Please design the insert that keeps sixteen round billets in place in a store tray, so that a robot finds each one where it was taught.

- Billets: aluminium, 88 mm across, 120 high, 2 kg each. They stand on the tray's floor in four rows of four, 182 apart both ways, centred on the tray.
- Tray: 714 wide inside. Two crossbars leave 706 between them lengthwise, and the insert goes in from above.
- Fixing points: each side wall has two M6 threads, 213 either side of the middle and 48.5 above the floor. The walls end 61.5 above the floor.
- Robot fingers come down to 58 above the floor beside each billet.
- The tray starts and stops at up to 0.4 m/s. Coolant drips from the work.

We need 25 a year.

The floor carries the billets, so the insert only has to stop them sliding. A 2 mm sheet of S235 does that. It is laser cut, which places all sixteen pockets in one go, then folded and painted.

The pockets are Ø89, 1 mm over the billet, and each has two round reliefs of 16 mm radius on its rim. The sheet's top lies 26 mm above the floor, well under the fingers at 58.

Its ends fold down and stand on the floor. Its sides fold up to 58.5 mm, which reaches the threads at 48.5 and stays below the tray's rim. These side folds also stiffen the sheet over the 704 mm between its ends. The holes for the M6 screws are Ø6.6.

Outside it measures 713 × 704 mm: 0.5 mm of room at each wall and 1 mm at each crossbar, so it drops in without forcing.

The model, in CadQuery:

```python
"""Round pocket plate."""

import math

import cadquery as cq

SHEET = 3
PANEL = 2
CABINET_WIDTH = 779
LINER = 6
HOOD_ROOM = 2
TRAY_LENGTH = 740
TRAY_SHEET = 2.5
TRAY_BOTTOM = -20
TRAY_SIDE = 44
BAR_HEIGHT = 31
SLIDE_THICK = 19
SLIDE_SHIM = 1  # between each side of the tray and the slide that carries it
BILLET, BILLET_PITCH, POCKET_PLAY, INSERT_HEIGHT, INSERT_SCREW_Y = (88, 120), 182, 1, 26, 213
M6_CLEARANCE = 6.6

LINER_LEFT, LINER_RIGHT = SHEET - CABINET_WIDTH, -SHEET - HOOD_ROOM
INNER_HALF = (LINER_RIGHT - LINER_LEFT) / 2 - LINER
TRAY_HALF = INNER_HALF - SLIDE_THICK - SLIDE_SHIM


def flange(plane, length, t, height):
    """Folds a square flange from the edge of a sheet; the plane lies across the middle of that edge, x outward and y the way it folds. The inside radius is t."""
    r, c = t, math.sqrt(0.5)
    return (
        cq.Workplane(plane)
        .threePointArc(((r + t) * c, (r + t) * (1 - c)), (r + t, r + t))
        .lineTo(r + t, height)
        .lineTo(r, height)
        .lineTo(r, r + t)
        .threePointArc((r * c, r + t - r * c), (0, t))
        .close()
        .extrude(length / 2, both=True)
    )


INSERT_SCREWS = [(s * INSERT_SCREW_Y, BAR_HEIGHT) for s in (-1, 1)]
TRAY_FLOOR = TRAY_BOTTOM + TRAY_SHEET
INSERT_HALF, INSERT_TOP = TRAY_HALF - TRAY_SHEET - 0.5, TRAY_SIDE - TRAY_FLOOR - 3
INSERT_HOLES = [(y, z - TRAY_FLOOR) for y, z in INSERT_SCREWS]

# Its ends are folded down to stand on the tray's floor, z = 0, and its sides up, to be screwed to the tray's.
x, y, under = INSERT_HALF - 2 * PANEL, TRAY_LENGTH / 2 - 22, INSERT_HEIGHT - PANEL
plate = cq.Workplane("XY", origin=(0, 0, under)).box(2 * x, 2 * y, PANEL, centered=(True, True, False))
for s in (-1, 1):
    side = cq.Plane(origin=(s * x, 0, under), xDir=(s, 0, 0), normal=(0, -s, 0))
    end = cq.Plane(origin=(0, s * y, INSERT_HEIGHT), xDir=(0, s, 0), normal=(-s, 0, 0))
    plate = plate.union(flange(side, 2 * y, PANEL, INSERT_TOP - under))
    plate = plate.union(flange(end, 2 * x, PANEL, INSERT_HEIGHT))

screw_holes = (
    cq.Workplane("YZ")
    .pushPoints(INSERT_HOLES)
    .circle(M6_CLEARANCE / 2)
    .extrude(INSERT_HALF + 1, both=True)
)
plate = plate.cut(screw_holes)

plate = (
    plate.copyWorkplane(cq.Workplane("XY", origin=(0, 0, INSERT_HEIGHT)))
    .rarray(BILLET_PITCH, BILLET_PITCH, 4, 4)
    .circle((BILLET[0] + POCKET_PLAY) / 2)
    .cutBlind(-PANEL)
)
for s in (-1, 1):  # two reliefs on the rim, along x; the robot's fingers stay 32 above them
    plate = (
        plate.copyWorkplane(cq.Workplane("XY", origin=(s * BILLET[0] / 2, 0, INSERT_HEIGHT)))
        .rarray(BILLET_PITCH, BILLET_PITCH, 4, 4)
        .circle(16)
        .cutBlind(-PANEL)
    )

result = plate
```
